- Keeps rain and hosed water out of a blanked sensor port in the nose of an outdoor vehicle, IP55.
- Datum: the port's centre.
- Behind it: a flat, painted 6 mm aluminium wall with a 44 mm hole.
- In front: a flat aluminium disc, 72 across and 3 thick.
- Eight M4 screws on a 60 mm circle pull the disc to the wall. Their threads run right through the wall, and are sealed with thread lock.
- The port is opened only when a sensor is fitted later, perhaps after years of sun and frost.
- Needed: 48 a year.

Both faces are flat and the screws are only 23 mm apart, so a flat ring will seal without a groove in either. EPDM stands years of weather. At 48 a year the laser cuts it from sheet with no die.

The ring follows the disc outside, 72, and the hole inside, 44. Its eight holes are 4.5. That leaves an unbroken band 5.75 wide between the opening and the screw holes, which is the part that seals the opening. Water that creeps in under a screw's head is stopped by the thread lock, not by the ring, so the screws need fresh thread lock whenever the port has been opened.

I take 1.5 mm sheet and tighten it to 1.25. A squeeze of a sixth takes up the paint's unevenness, and is mild enough for a 3 mm disc to stay flat between its screws.

The model, in build123d:

```python
"""Large port gasket."""

import math
from build123d import *

PORT_RUBBER_T = 1.5
LARGE_PORT = dict(d=72, circle=60, screws=8, opening=44)
CLEAR = {3: 3.4, 4: 4.5, 5: 5.5, 6: 6.6, 8: 9, 10: 11, 12: 13}


def polar(radius, angle):
    return radius * math.cos(math.radians(angle)), radius * math.sin(math.radians(angle))


def ring_of(circle, count, start=0):
    return [polar(circle / 2, start + 360 * k / count) for k in range(count)]


def port_outline(port, gasket=False):
    with BuildSketch() as outline:
        Circle(port["d"] / 2)
        with Locations(*ring_of(port["circle"], port["screws"], 90)):
            Circle(CLEAR[4] / 2, mode=Mode.SUBTRACT)
        if gasket:
            Circle(port["opening"] / 2, mode=Mode.SUBTRACT)
    return outline.sketch


outline = port_outline(LARGE_PORT, gasket=True)
thickness = PORT_RUBBER_T

with BuildPart() as sheet:
    extrude(outline, amount=thickness)

result = sheet.part
```
